A seated toy robot tips over backward too easily without a prop. Its left arm is that prop: it runs from the shoulder to a hand lying on the desk behind the body.

Datum: the shoulder socket's centre, on the body's flat left side, 25 mm above the desk. The socket is 9.2 × 4.2 mm, long side upright, and takes a peg 4 mm long, which is glued in. Behind the datum the side stays flat for 3 mm, then rounds at R7 into the back, 10 mm behind.

The hand must rest on the desk at least 25 mm behind the socket. Keep it within 36 mm outward of the body's side and 50 mm behind the socket. It should read as a hand, with a thumb and fingers. Someone will push the palm sideways with 20 N.

Indoor use, 300 a year.

Reach and the sideways push settle this arm. The three fingertips touch the desk about 30, 37 and 41 mm behind the socket, and the hand reaches 31 mm outward.

With the palm 29 mm behind and 22 mm below the socket, 20 N gives 730 N·mm. The arm is 9.6 mm thick, so it sees 730/87 = 8 MPa. The peg, 9 × 4 × 4 mm, would see about 32 MPa alone. Printed PLA bears about 50 along its layers, so it is printed palm down, with the peg lying in the layers and supports under the arm.

The shoulder is a 14.6 mm ball cut to the body's outline. It closes the joint without a gap and shares the peg's load. A cuff of 11.8 mm covers the change from arm to hand. The thumb and three fingers are tapered, blended into the palm and cut flat at the desk, which gives the print its footing and the figure its support.

The model, in CadQuery:

```python
"""Left arm. x runs outward, y to the back, z up from the desk. The socket's centre on the body's side is at (-3, 0, 25)."""

import math
import cadquery as cq

PEG_R = 0.8
LEAD_IN = 0.4
HEAD_Z = 65
TORSO_W = 32
CHEST_Y = -15.8
BACK_Y = 13
TORSO_R = 3
BACK_R = 7
SHOULDER_X, SHOULDER_Y, SHOULDER_Z, SHOULDER_D = 19, 3, 25, 14.6
WRIST = (8.2, 18.8, 8)
ARM_D, CUFF_D, CUFF_L, CUFF_R, WRIST_D = 9.6, 11.8, 3.6, 1.5, 8.8
PALM_ROWS = [  # centre, heading, width, thickness
    ((10.8, 22.4, 4.4), (0.55, 0.7, -0.4), 11.4, 8),
    ((13.2, 26, 3.3), (0.7, 0.7, -0.1), 14.6, 6.8),
    ((15.2, 29, 2.8), (0.8, 0.6, 0), 15.8, 5.6),
    ((16.8, 30.6, 2.6), (0.8, 0.6, 0), 13.6, 4.2),
    ((17.8, 31.8, 2.5), (0.8, 0.6, 0), 8, 2.6),
    ((18, 32.2, 2.5), (0.8, 0.6, 0), 2, 1),
]
FINGERS = [  # root, tip, the diameters there, and the blend into the palm; the thumb first
    ((12.4, 23, 3), (23, 20, 1.4), 5, 3.6, 1.5),
    ((14.4, 26.2, 3), (25.8, 30, 1.5), 4.2, 4, 1),
    ((13.6, 29.4, 3), (23.6, 36.6, 1.4), 3.8, 3.7, 0.7),
    ((10.8, 29.6, 3), (20, 40.6, 1.2), 3.4, 3.2, 0.5),
]
PEG_W, PEG_T, PEG_L = 9, 4, 4  # the shoulder's peg, on edge


def flat_peg(width, thickness, length):
    """Along z, with a lead-in at its tip."""
    return (
        cq.Workplane("XY")
        .rect(width, thickness)
        .extrude(length)
        .edges("|Z")
        .fillet(PEG_R)
        .faces(">Z")
        .chamfer(LEAD_IN)
    )


def torso_column():
    """The torso's plan, drawn up past its top. The shoulder is cut to it."""
    return (
        cq.Workplane("XY")
        .box(TORSO_W, BACK_Y - CHEST_Y, HEAD_Z, centered=(True, False, False))
        .translate((0, CHEST_Y, 0))
        .edges("|Z and >Y")
        .fillet(BACK_R)
        .edges("|Z and <Y")
        .fillet(TORSO_R)
    )


def finger(root, tip, root_d, tip_d):
    """A cone between two balls."""
    along = cq.Vector(tip) - cq.Vector(root)
    taper = math.asin((root_d - tip_d) / 2 / along.Length)
    rim = cq.Vector(math.sin(taper), math.cos(taper), 0)
    root_rim = rim * (root_d / 2)
    tip_rim = cq.Vector(along.Length, 0, 0) + rim * (tip_d / 2)
    return (
        cq.Workplane(cq.Plane(root, along, cq.Vector(0, 0, 1).cross(along)))
        .moveTo(-root_d / 2, 0)
        .radiusArc((root_rim.x, root_rim.y), root_d / 2)
        .lineTo(tip_rim.x, tip_rim.y)
        .radiusArc((along.Length + tip_d / 2, 0), tip_d / 2)
        .close()
        .revolve(360, (0, 0, 0), (1, 0, 0))
    )


def blend_in(body, one, blend):
    """Joins one to the body and fillets the edges where they meet."""
    old = body.edges().vals() + one.edges().vals()

    def is_new(edge):
        middle = cq.Vertex.makeVertex(*edge.positionAt(0.5).toTuple())
        return all(other.distance(middle) > 1e-3 for other in old)

    return body.union(one).edges().filter(is_new).fillet(blend)


def make_left_arm():
    shoulder = cq.Vector(0, 0, SHOULDER_Z)
    reach = cq.Vector(WRIST) - shoulder

    # hand
    sections = []
    for centre, heading, width, thickness in [(WRIST, reach, WRIST_D, WRIST_D), *PALM_ROWS]:
        heading = cq.Vector(heading)
        plane = cq.Plane(centre, heading.cross(cq.Vector(0, 0, 1)), heading)
        sections.append(cq.Workplane(plane).ellipse(width / 2, thickness / 2).val())
    hand = cq.Workplane(obj=cq.Solid.makeLoft(sections))
    for *row, blend in FINGERS:
        hand = blend_in(hand, finger(*row), blend)
    hand = hand.cut(cq.Workplane("XY").rect(100, 100).extrude(-20))
    cuff = (
        cq.Workplane(cq.Plane(WRIST, normal=reach))
        .circle(CUFF_D / 2)
        .extrude(CUFF_L / 2, both=True)
        .edges("%CIRCLE")
        .fillet(CUFF_R)
    )

    # arm and shoulder
    upper = cq.Workplane(cq.Plane(shoulder, normal=reach)).circle(ARM_D / 2).extrude(reach.Length)
    ball = cq.Workplane(
        cq.Plane(shoulder, (-1, 0, 0), (0, reach.y, reach.z))
    ).sphere(SHOULDER_D / 2)
    torso = torso_column().translate((-SHOULDER_X, -SHOULDER_Y, 0))
    peg = (
        flat_peg(PEG_W, PEG_T, PEG_L)
        .rotate((0, 0, 0), (0, 1, 0), -90)
        .translate((TORSO_W / 2 - SHOULDER_X, 0, SHOULDER_Z))
    )
    return hand.union(cuff).union(upper).union(ball).cut(torso).union(peg)


result = make_left_arm()
```
